Under the middle of a toy car's flexible solar panel, a stiff piece must back the two thin foil tabs on which the child clips the leads. Taking the car's centre line as datum, the panel is 60 mm wide and the 0.2 mm tabs reach from its edges to 39.5 mm on each side; they are 23 mm long in the direction of travel, and the clips' jaws come from behind to within 4.5 mm of the tabs' middle. The panel alone carries this piece, which is stuck to its underside and has its ends in full sun; 20,000 are needed a year, from a tool that opens along one line.

Bare foil would bend each time a clip is pushed on, so a bar runs right across under both tabs. It is 90 mm long and 5.5 mm wide. From the tabs' middle it reaches back 2.75 mm, which leaves 1.75 mm to the tips of the clips.

I mould it in ASA, since it lives in sunlight. It is 3.5 mm deep and cored from below to walls of 1.5 mm, which keeps it light on the panel and avoids sink marks in the face that is stuck on. Its sides have 1° of draft and everything draws up or down, so the tool needs no side movement.

At each end a lug, 5 mm long, stands 1.2 mm up beside the tab, 0.5 mm from its edge, with a shallow dimple on top. Its upper edges and outer corners are rounded by 0.6 mm for children's fingers.

CAD program (FreeCAD, mm):

```python
"""Crossbar."""

import math

import FreeCAD as App
import Part
from FreeCAD import Vector

ROOT_R = 0.4
DRAFT = 1
BAR_W, BAR_H, BAR_L, BAR_R = 5.5, 3.5, 90, 0.6
BAR_WALL, LUG_CORE_D = 1.5, 1.5  # bar and lugs are cored from below
LUG_L, LUG_H, DIMPLE_D, DIMPLE_H = 5, 1.2, 2, 0.3


def drafted_box(width, length, height):
    """A box standing on the underside of the bar, narrowing upwards by DRAFT."""
    x, y = width / 2, length / 2
    inset = height * math.tan(math.radians(DRAFT))
    box = Part.makeWedge(-x, 0, -y, -y + inset, -x + inset, x, height, y, y - inset, x - inset)
    box.rotate(Vector(0, 0, 0), Vector(1, 0, 0), 90)
    box.translate(Vector(0, 0, -BAR_H))
    return box


# Backs the tabs from below, and a lug stands up beside each
lugs = [(0, side * (BAR_L - LUG_L) / 2) for side in (1, -1)]
bar = drafted_box(BAR_W, BAR_L, BAR_H + LUG_H)

top_y = BAR_L / 2 - LUG_L
root_y = top_y - LUG_H * math.tan(math.radians(DRAFT))
gap = Part.makePolygon([
    Vector(-BAR_W, -root_y, 0),
    Vector(-BAR_W, root_y, 0),
    Vector(-BAR_W, top_y, LUG_H),
    Vector(-BAR_W, -top_y, LUG_H),
    Vector(-BAR_W, -root_y, 0),
])
bar = bar.cut(Part.Face(gap).extrude(Vector(2 * BAR_W, 0, 0)))

corners = [e for e in bar.Edges if abs(e.CenterOfMass.y) > (BAR_L - LUG_L) / 2 and e.BoundBox.ZLength > BAR_H]
top = [e for e in bar.Edges if e.BoundBox.ZMin > LUG_H - 0.01]
bar = bar.makeFillet(BAR_R, top + corners)

bar = bar.cut(drafted_box(BAR_W - 2 * BAR_WALL, BAR_L - 2 * BAR_WALL, BAR_H - BAR_WALL))
pocket_roof = [e for e in bar.Edges if abs(e.CenterOfMass.z + BAR_WALL) < 0.01 and e.BoundBox.ZLength < 0.01]
bar = bar.makeFillet(ROOT_R, pocket_roof)
lug_roots = [e for e in bar.Edges if abs(e.CenterOfMass.z) < 0.01 and e.BoundBox.YLength < 0.01]
bar = bar.makeFillet(ROOT_R, lug_roots)

for x, y in lugs:
    core_top = Vector(x, y, LUG_H - DIMPLE_H - BAR_WALL)
    bar = bar.cut(Part.makeCylinder(LUG_CORE_D / 2, BAR_H, core_top, Vector(0, 0, -1)))
    bar = bar.cut(Part.makeCylinder(DIMPLE_D / 2, DIMPLE_H, Vector(x, y, LUG_H), Vector(0, 0, -1)))

result = bar
Part.show(result)
```
